The front wheel of a robotic mower turns on this pin between the two legs of a plastic fork. The fork measures 47 mm across its outer faces and has 8.2 mm holes in its legs, which are 4 mm thick there; the wheel, between the legs, runs on two flanged plain bushes of 8.06 mm bore, whose centres lie 14 mm to each side of the middle and which close by up to 0.1 mm when they are pressed in. It sees 110 N at most, slow turning, mud and wet grass, must come out for a wheel change, and is needed 30,000 times a year.

Pressed in, the bushes may close to 7.96 mm, so a standard 8 mm pin could seize. I make this one 7.9 mm.

Strength doesn't set the diameter. Half of 110 N acts about 7.5 mm from the middle of each leg, so the bending moment is 55 × 7.5 = 410 N mm, and on a 7.9 mm pin that is under 9 MPa. The bushes set it.

A head 12 mm across and 2 mm thick holds one side, and a circlip the other, in a groove 0.9 mm wide that starts 47 mm from the head, at the fork's outer face. One clip is then all that has to come off for a wheel change. The pin ends 3 mm past the fork with a chamfer that leads it through the bushes.

Stainless 304 keeps the running surface free of rust. Heading forms the head from wire without chips, and rolling forms the groove.

The part in build123d (millimetres):

```python
"""Castor axle."""

from build123d import *

FORK_W = 47


def section(points, plane=Plane.XZ):
    """A face from corner points; on the XZ plane they are radius and height, for a revolve."""
    return Face(Wire.make_polygon([plane.from_local_coords(p) for p in points]))


PIN_HEAD, PIN_GROOVE = (12, 2), (7.6, 0.9)  # groove for DIN 471 8
CASTOR_AXLE_D = 7.9  # runs in two pressed-in plain bushes of 8


def headed_pin(d, grip, long):
    """A pin with a head under z = 0, and a circlip's groove at grip."""
    r, head, floor = d / 2, PIN_HEAD[0] / 2, PIN_GROOVE[0] / 2
    groove = [(r, grip), (floor, grip), (floor, grip + PIN_GROOVE[1]), (r, grip + PIN_GROOVE[1])]
    with BuildPart() as pin:
        revolve(section([(0, -PIN_HEAD[1]), (head - 0.5, -PIN_HEAD[1]), (head, 0.5 - PIN_HEAD[1]), (head, 0), (r, 0), *groove, (r, long - 0.6), (r - 0.6, long), (0, long)]), Axis.Z)
    return pin.part


AXLE_PIN = (FORK_W, FORK_W + 3)

result = headed_pin(CASTOR_AXLE_D, *AXLE_PIN)
```
